Rear end plate of a servo motor, 300 a year. Zero: the stator sleeve's rear face, rearward positive. R is radius in mm; angles are from the top, anticlockwise seen from the rear.

- Sleeve: 105.96 across, O-ringed. Coil ends reach -0.5 inside R43; the links on them, from -57.5 to 192.5, reach 1.05.
- Bearing: 32 × 9, -5 to 4, with a 1.6 mm spring behind. The rotor's recess round it is 50 across, its floor at -6.
- R46.5: M4 screws at 30, 90, 120, 210, 270, 300, heads seated at 4.8; 4 mm guide pins at 0, 180, reaching 4.5.
- Sensor board: front side, 0.4 to 2, R21.5 to R43, from 201.5 to 293.5; M3 at R27, 209.5 and 285.5; plug, 12 × 4.25, at R39.5, 247.5.
- Winding socket, 14 × 8: R41.5, 67.5. Thermistor socket, 6 × 4.5: R41.5, 165.
- Brake: rear face at 9; M4 at R31, 67.5 plus 120s.
- Cover: 105 bore, 2 to 9, sealed; M4 at R46, 45 plus 90s; 3 mm pin at R48.5, 142.
- Rear face, M3 at R41.5: earth lug at 19, brake socket's lug at -21.

Brake torque 3.2 N m. IP65.

Nearly everything at the motor's rear hangs on this plate, so I start from what must be concentric: the 32 mm bearing bore and the 106 mm register on the sleeve. The plate is 6061, light and good at leading heat away, turned from both sides. Holes and windows are milled.

The bearing sits in a 40 mm hub that reaches forward into the rotor's recess, which saves length. A shoulder with a 23 mm hole backs the spring. Round the hub a pocket 2 mm deep leaves 0.95 mm over the coil links. The sensor board lies in it where there are no links, 0.9 mm clear of the coil ends.

Two windows of 22 × 10 mm let the winding's socket and the sensor plug through, and a 9 mm hole passes the thermistor's. Screw heads sink in counterbores, so the cover seats flat on the rear face. The spigot for the cover is 104.84 mm with an O-ring groove, loose because it only has to seal. The plate is anodised. That film insulates, and with the plate anodised all over the earth lug has no sure contact, so an 8 mm circle round the M3 hole at 19, on the rear face, and the hole's thread are masked first and stay bare. Both lie inside the cover's seal, out of the weather.

The model, in FreeCAD:

```python
"""Rear motor plate.

The Z_ values are stations along the whole actuator, in which the sleeve's rear face, the brief's zero, is 148.
The solid's own z = 0 is station 143.5, 4.5 in front of that face; z points to the rear and x to the top.
"""

import math
import FreeCAD as App
import Part
from FreeCAD import Vector

EDGE = 0.5  # chamfer and lead-in
BREAK = 0.3  # broken edge
RAMP_L, RAMP_ANGLE = 1.2, 30  # lead-in of every bore that an O-ring enters
LOOSE = 0.16  # off a spigot that only seals
RAMP_D = 2 * RAMP_L * math.tan(math.radians(RAMP_ANGLE))
Z_REAR_RING = 143.5
Z_COVER = 150
BAND_D = 106
COVER_D = 109
COVER_SPIGOT_D = 105
Z_SLEEVE_END, Z_REAR_PLATE_END = 148, 157  # faces that seat
GROOVE_W = 2
GROOVE_DEPTH = 1.2
GROOVE_LAND = 1.3
M4_CLEAR = 4.5
M4_COUNTERBORE = 7.5
TIE_R, Z_TIE_SCREW, TIE_SCREWS, MOTOR_SCREWS, GUIDE_PINS = 46.5, 152.8, [90, 270], [30 + 90 * k for k in range(4)], [0, 180]
GUIDE_CLEAR = 4.2
GUIDE_ROOM = 5.5
COVER_SCREW_R = 46
COVER_SCREWS = [45 + 90 * k for k in range(4)]
DOWEL = (3, 10)
DOWEL_SET = 6
COVER_DOWEL_R, COVER_DOWEL_ANGLE = 48.5, 142  # the pin that clocks the cover
MOTOR_BEARING, Z_MOTOR_BEARINGS = (15, 32, 9), (118, 143)  # 6002
SEAL_LAND_D = 23
WAVE_H = 1.6  # working height of the wave spring, 3 free
BEARING_HUB_D = 40
POCKET_D = 86.8
Z_REAR_POCKET = 150
BRAKE_R = 31
HALL_ANGLE = 247.5
HALL_SCREW_R, HALL_SCREWS, HALL_SOCKET_R = 27, (-38, 38), 39.5
SOCKET_R = 41.5
POWER_ANGLE = 67.5
THERMISTOR_ANGLE = 165
SOCKET_WINDOW, THERMISTOR_HOLE = (22, 10), 9
BRAKE_LUG_ANGLE = -21
EARTH_ANGLE = 19  # mask this M3 thread, and an 8 mm circle round it on the rear face, before anodising
BRAKE_SCREWS = [HALL_ANGLE + 60 + 120 * k for k in range(3)]
REAR_PLATE_M3 = [(HALL_SCREW_R, [HALL_ANGLE + a for a in HALL_SCREWS]), (SOCKET_R, [EARTH_ANGLE, BRAKE_LUG_ANGLE])]
SOCKET_WINDOWS = [(HALL_SOCKET_R, HALL_ANGLE), (SOCKET_R, POWER_ANGLE)]


def groove(bore, z, play):
    """O-ring groove, from z on, in the spigot that goes into this bore."""
    d, root = bore - play, bore - 2 * GROOVE_DEPTH
    return [(d, z), (root, z), (root, z + GROOVE_W), (d, z + GROOVE_W)]


def ramp(bore, z):
    """The lead-in for an O-ring, at the front mouth of a bore."""
    return [(bore + RAMP_D, z), (bore, z + RAMP_L)]


Z_GROOVES = {
    "rear plate": Z_REAR_PLATE_END - GROOVE_LAND - GROOVE_W,
}
Z_WAVE = Z_MOTOR_BEARINGS[1] + MOTOR_BEARING[2]
REAR_PLATE_OUTSIDE = [
    (COVER_D, Z_REAR_RING, BREAK), (COVER_D, Z_COVER), (COVER_SPIGOT_D - LOOSE, Z_COVER), *groove(COVER_SPIGOT_D, Z_GROOVES["rear plate"], LOOSE),
    (COVER_SPIGOT_D - LOOSE, Z_REAR_PLATE_END, EDGE),
]
REAR_PLATE_FACE = [
    *ramp(BAND_D, Z_REAR_RING), (BAND_D, Z_SLEEVE_END), (POCKET_D, Z_SLEEVE_END), (POCKET_D, Z_REAR_POCKET), (BEARING_HUB_D, Z_REAR_POCKET),
    (BEARING_HUB_D, Z_MOTOR_BEARINGS[1], BREAK),
]
REAR_PLATE_INSIDE = [(MOTOR_BEARING[1], Z_MOTOR_BEARINGS[1], EDGE), (MOTOR_BEARING[1], Z_WAVE + WAVE_H), (SEAL_LAND_D, Z_WAVE + WAVE_H), (SEAL_LAND_D, Z_REAR_PLATE_END, BREAK)]


def half_section(outline, origin=0):
    """The half section of a turned piece whose own zero lies at the station origin."""
    corners = [Vector(d / 2, 0, z - origin) for d, z, *_ in outline]
    points = []
    for i, (d, z, *chamfer) in enumerate(outline):
        if chamfer:
            for neighbour in (corners[i - 1], corners[(i + 1) % len(corners)]):
                points.append(corners[i] + (neighbour - corners[i]).normalize() * chamfer[0])
        else:
            points.append(corners[i])
    return Part.Face(Part.makePolygon(points + points[:1]))


def polar(r, angle):
    return r * math.cos(math.radians(angle)), r * math.sin(math.radians(angle))


def spots(r, angles, z, forward=False):
    """Places for holes in the face at height z; they go in against the axis, or along it from a front face."""
    turn = App.Rotation(Vector(1, 0, 0), 180 if forward else 0)
    return [App.Placement(Vector(*polar(r, a), z), turn) for a in angles]


def hole(*steps):
    """A stepped hole below z = 0, from (diameter, depth) pairs."""
    cylinders = [Part.makeCylinder(d / 2, depth, Vector(0, 0, -depth)) for d, depth in steps]
    cutter = cylinders[0]
    for cylinder in cylinders[1:]:
        cutter = cutter.fuse(cylinder)
    return cutter


def slot(length, width, depth):
    """A slot below z = 0, long in y."""
    r, h = width / 2, (length - width) / 2
    a, b, c, d = Vector(r, -h, 0), Vector(r, h, 0), Vector(-r, h, 0), Vector(-r, -h, 0)
    wire = Part.Wire([
        Part.LineSegment(a, b).toShape(),
        Part.Arc(b, Vector(0, h + r, 0), c).toShape(),
        Part.LineSegment(c, d).toShape(),
        Part.Arc(d, Vector(0, -h - r, 0), a).toShape(),
    ])
    return Part.Face(wire).extrude(Vector(0, 0, -depth))


back, web, rim = Z_REAR_PLATE_END - Z_REAR_RING, Z_REAR_PLATE_END - Z_REAR_POCKET, Z_REAR_PLATE_END - Z_SLEEVE_END
section = half_section(REAR_PLATE_FACE[::-1] + REAR_PLATE_OUTSIDE + REAR_PLATE_INSIDE[::-1], Z_REAR_RING)
plate = section.revolve(Vector(0, 0, 0), Vector(0, 0, 1), 360)

holes = [
    (hole((M4_CLEAR, rim), (M4_COUNTERBORE, Z_REAR_PLATE_END - Z_TIE_SCREW)), spots(TIE_R, TIE_SCREWS + MOTOR_SCREWS, back)),
    (hole((GUIDE_CLEAR, GUIDE_ROOM)), spots(TIE_R, GUIDE_PINS, back - rim, forward=True)),
]
for r, angles in ((COVER_SCREW_R, COVER_SCREWS), (BRAKE_R, BRAKE_SCREWS)):
    holes.append((hole((4, rim)), spots(r, angles, back)))
for r, angles in REAR_PLATE_M3:
    holes.append((hole((3, web)), spots(r, angles, back)))
holes.append((hole((DOWEL[0], DOWEL_SET)), spots(COVER_DOWEL_R, [COVER_DOWEL_ANGLE], back)))
holes.append((hole((THERMISTOR_HOLE, rim)), spots(SOCKET_R, [THERMISTOR_ANGLE], back)))
cutters = [cutter.transformed(place.toMatrix()) for cutter, places in holes for place in places]

for r, a in SOCKET_WINDOWS:  # windows for the Hall board's and the winding's sockets
    place = App.Placement(Vector(*polar(r, a), back), App.Rotation(Vector(0, 0, 1), a))
    cutters.append(slot(*SOCKET_WINDOW, rim).transformed(place.toMatrix()))

result = plate.cut(cutters).removeSplitter()
Part.show(result)
```
